We need 60,000 a year of the joint between a toy-like robot's torso and its left arm, which is posed by hand, must stay where it is put, and must come off at about 20 N instead of breaking. With the swing axis and a plane 0.2 mm off the torso's side as datum (x outward, y up), the torso offers a 9 mm bore through two walls, at 0.2 to 3.0 and 4.7 to 6.0 mm inward, with an 11.3 mm counterbore 1.65 deep for an O-ring of 8.5 x 1.5. The arm's link has a round head 10 mm across and 8 long, pressed onto the 2.2 mm knurl of a 12 mm steel pin of 2 mm, which turns with it in the joint, at x 11, y -2; O-rings at the head's ends need walls 4.28 mm from its middle, and at 90 degrees of spread a lug on it comes to rest 5.6 mm inward of the pin and 3.1 below.

Bearing and snap need opposite things, stiffness and give, so the stub has separate members for each. A blade 3.6 mm thick and 8.84 across turns in both walls and bears the load. Above and below it two slack fingers, 1.05 mm thick, only retain. Their barbs stand 0.3 mm over the bore, and with 6 mm free length going in strains them 1.5 x 1.05 x 0.3 / 6² = 1.3 %, which ABS stands repeatedly. The barbs' backs slope, so a pull frees the arm. The O-ring, squeezed by 18 % round the stub, gives the friction.

Outside, a rounded hub 15 mm wide holds the link in a slot between cheeks about 3 mm thick. The slot opens downward and outward for the arm's 90 degrees. A shelf at its inner foot stops the lug. The pin's hole is blind toward the front, so no steel shows there, and its 2.2 mm bore lets the knurl pass.

CAD program (CadQuery, mm):

```python
"""Left shoulder."""

import math
import cadquery as cq

THIN_WALL = 1.5
DRAFT = 0.5
SHOULDER_X = 34.75
SOCKET_WALLS = (28.75, 30.05, 31.75)
HUB_TOE, HUB_HALF_H, HUB_HALF_W, HUB_ROOF, HUB_NOSE, HUB_SLOT = 19.2, 7, 7.5, 3.5, 4, 4.2
HINGE_X = 11
HINGE_Y = -2
PIN_L = 12
KNURL_D = 2.2
STUB_D, STUB_PLAY, STUB_L, STUB_BLADE, FINGER_T, FINGER_W, STUB_BARB, STUB_BACK = 9, 0.08, 7.25, 3.6, 1.05, 4, 0.3, 50
SHELF = (6.4, -5.1)


def slope(degrees):
    return math.tan(math.radians(degrees))


def drafted_bar(half_w, half_h, angle=DRAFT):
    """A bar along X, 2 * half_w wide at z = 0; its sides lean in toward both z ends."""
    end_w = half_w - half_h * slope(angle)
    return (
        cq.Workplane("YZ", origin=(-STUB_L - 1, 0, 0))
        .polyline([(half_w, 0), (end_w, half_h), (-end_w, half_h), (-half_w, 0), (-end_w, -half_h), (end_w, -half_h)])
        .close()
        .extrude(STUB_L + 2)
    )


def hub_slot():
    """The slot between the cheeks: a roof above, and below a shelf on which the link's lug stops."""
    x0, lean = 2, slope(DRAFT)
    floor, roof, out = SHELF[1] + 0.03, HUB_HALF_H - THIN_WALL, HUB_HALF_H + 2
    side = (
        cq.Workplane("XY")
        .polyline([
            (x0, floor),
            (SHELF[0], floor - (SHELF[0] - x0) * lean),
            (SHELF[0], -out),
            (HUB_TOE, -out),
            (HUB_TOE, out),
            (HUB_ROOF, out),
            (HUB_ROOF, roof + (HUB_ROOF - x0) * lean),
            (x0, roof),
        ])
        .close()
        .extrude(20, both=True)
    )
    mouth = HUB_SLOT + (HUB_TOE - x0) * lean
    wedge = (
        cq.Workplane("XZ")
        .polyline([(x0, -HUB_SLOT), (HUB_TOE, -mouth), (HUB_TOE, mouth), (x0, HUB_SLOT)])
        .close()
        .extrude(20, both=True)
    )
    return side.intersect(wedge)


def shoulder_stub():
    """Along -X from the hub's foot: a stiff blade between two snap fingers."""
    r, crest, catch = STUB_D / 2 - STUB_PLAY, STUB_D / 2 + STUB_BARB, SHOULDER_X - SOCKET_WALLS[0]
    top = catch + (crest - r) / slope(STUB_BACK)
    fingers = (
        cq.Workplane("XY")
        .moveTo(0.1, 0)
        .lineTo(0.1, r + 0.4)
        .lineTo(0, r + 0.4)
        .lineTo(0, r + 0.3)
        .tangentArcPoint((-0.3, r), relative=False)
        .lineTo(-catch, r)
        .lineTo(-top, crest)
        .lineTo(-top - 0.1, crest)
        .lineTo(-STUB_L, r - 0.1)
        .lineTo(-STUB_L, 0)
        .close()
        .revolve(360, (0, 0, 0), (1, 0, 0))
        .cut(drafted_bar(r - FINGER_T, STUB_D, -DRAFT))
        .intersect(cq.Workplane("XY").box(4 * STUB_L, 2 * STUB_D, FINGER_W))
    )
    blade = (
        cq.Workplane("YZ", origin=(0.1, 0, 0))
        .circle(r)
        .extrude(-STUB_L - 0.1)
        .edges("<X")
        .chamfer(0.6)
        .intersect(drafted_bar(STUB_BLADE / 2, STUB_D))
    )
    return blade.union(fingers)


def shoulder():
    # the back's arc leaves the roof level and runs into the rounded nose
    arc_r = ((HUB_TOE - HUB_ROOF) ** 2 + (2 * HUB_HALF_H) ** 2) / (4 * HUB_HALF_H)
    arc_y = HUB_HALF_H - arc_r
    nose_y = HUB_NOSE - HUB_HALF_H
    nose_x = HUB_ROOF + math.sqrt((arc_r - HUB_NOSE) ** 2 - (nose_y - arc_y) ** 2)
    reach = arc_r / (arc_r - HUB_NOSE)
    touch = (HUB_ROOF + (nose_x - HUB_ROOF) * reach, arc_y + (nose_y - arc_y) * reach)
    return (
        cq.Workplane("XY")
        .moveTo(0, HUB_HALF_H)
        .lineTo(0, -HUB_HALF_H)
        .lineTo(nose_x, -HUB_HALF_H)
        .tangentArcPoint(touch, relative=False)
        .tangentArcPoint((HUB_ROOF, HUB_HALF_H), relative=False)
        .close()
        .extrude(HUB_HALF_W, both=True, taper=DRAFT)
        .faces("<Z or >Z")
        .edges()
        .filter(lambda e: e.Center().x > 0.5)
        .fillet(2.4)
        .cut(hub_slot())
        .union(shoulder_stub())
    )


PIN_DEPTH = HUB_HALF_W + PIN_L / 2 + 0.2

# from the back, blind toward the front
pin_hole = cq.Workplane("XY", origin=(HINGE_X, HINGE_Y, -HUB_HALF_W)).circle(KNURL_D / 2).extrude(PIN_DEPTH)

result = shoulder().cut(pin_hole)
```
